In a vacuum robot this flat carrier holds a 200 mm wafer, 0.725 mm thick, and sets it down over a station's central support 80 mm across. With y measured from the robot's wrist axis, the wafer's centre lies at y 262.5; the root is gripped from y 33 to 53 between a plate and a bar, both 118 mm wide, by four M3 at x ±16.25 and ±48.75 and two 3 mm dowels at x ±32.5, all at y 47.5, and three rubber pads with 3.3 mm stems and 7 mm heads, 0.8 mm high, press into it from above. The rated load is 10 N at the wafer's centre, moves reach 3.3 m/s², and 600 are needed a year.

The support has to pass through the carrier, so the front is a fork with a 90 mm gap, 5 mm clear on each side. I use 2.5 mm stainless 304: aluminium of that thickness would droop almost three times as far. The outline is laser cut, with a web left across the fork to hold the tines down while the pocket is milled.

The pocket is 202 mm across and 1.2 mm deep. On 0.8 mm pads the wafer's back lies 0.4 mm below the top face, so the curved step still stands behind its edge.

One pad sits at y 171 and two at y 275.5, near the tips, so the wafer's centre falls inside their triangle. Each front pad then carries 4.4 N, and the 1.3 mm thick tines see about 50 MPa at their roots. Full load droops the blade about 2 mm at the wafer's centre; a wafer of 53 g, about 0.1 mm. The pad holes are countersunk below to hide the barbs.

The model, in CadQuery:

```python
"""Blade."""

import cadquery as cq

CLEARANCE = {2.5: 2.9, 3: 3.4, 4: 4.5, 5: 5.5, 6: 6.6}
WAFER_D, WAFER_Y = 200, 262.5  # SEMI M1 wafer; its centre from the wrist pivots
WRIST_W = 118
BLADE_T = 2.5
BLADE_STEP = 1.2
BLADE_ROOT, BLADE_WAIST, BLADE_THROAT, BLADE_TIP = 33, 168, 201, 275.5
FORK_W, FORK_GAP, POCKET_PLAY = 112, 90, 1
BLADE_SCREW_Y = 47.5
BLADE_SCREW_PITCH = 32.5
BLADE_SLIP_D = 3.03
PAD_Y = 171
PAD_HOLE_D = 3
PAD_BARB = 0.5


def grid(xs, ys):
    return [(x, y) for x in xs for y in ys]


def both(v):
    return -v, v


BLADE_SCREWS = [((k - 1.5) * BLADE_SCREW_PITCH, BLADE_SCREW_Y) for k in range(4)]
BLADE_DOWELS = grid(both(BLADE_SCREW_PITCH), [BLADE_SCREW_Y])
PADS = [(0, PAD_Y), *grid(both((FORK_W + FORK_GAP) / 4), [BLADE_TIP])]


def blade_plan():
    tine = (FORK_W - FORK_GAP) / 2
    shoulder = (WRIST_W - FORK_W) / 2
    wrist, outer, inner = WRIST_W / 2, FORK_W / 2, FORK_GAP / 2
    tine_x, tine_end = (outer + inner) / 2, BLADE_TIP + tine / 2
    return (
        cq.Workplane("XY")
        .moveTo(-wrist, BLADE_ROOT)
        .lineTo(wrist, BLADE_ROOT)
        .lineTo(wrist, BLADE_WAIST)
        .lineTo(outer, BLADE_WAIST + shoulder * 1.5)
        .lineTo(outer, BLADE_TIP)
        .threePointArc((tine_x, tine_end), (inner, BLADE_TIP))
        .lineTo(inner, BLADE_THROAT + inner)
        .threePointArc((0, BLADE_THROAT), (-inner, BLADE_THROAT + inner))
        .lineTo(-inner, BLADE_TIP)
        .threePointArc((-tine_x, tine_end), (-outer, BLADE_TIP))
        .lineTo(-outer, BLADE_WAIST + shoulder * 1.5)
        .lineTo(-wrist, BLADE_WAIST)
        .close()
    )


# The underside, looking down, with y kept as in the plan
underside = cq.Plane(origin=(0, 0, -BLADE_T), xDir=(-1, 0, 0), normal=(0, 0, -1))

blade = (
    blade_plan()
    .extrude(-BLADE_T)
    .pushPoints([(0, WAFER_Y)])
    .circle(WAFER_D / 2 + POCKET_PLAY)
    .cutBlind(-BLADE_STEP)
    .pushPoints(BLADE_SCREWS)
    .hole(CLEARANCE[3])
    .pushPoints(BLADE_DOWELS)
    .hole(BLADE_SLIP_D)
    .copyWorkplane(cq.Workplane(underside))
    .pushPoints([(-x, y) for x, y in PADS])
    .cskHole(PAD_HOLE_D, PAD_HOLE_D + 2 * PAD_BARB, 90)
)

result = blade
```
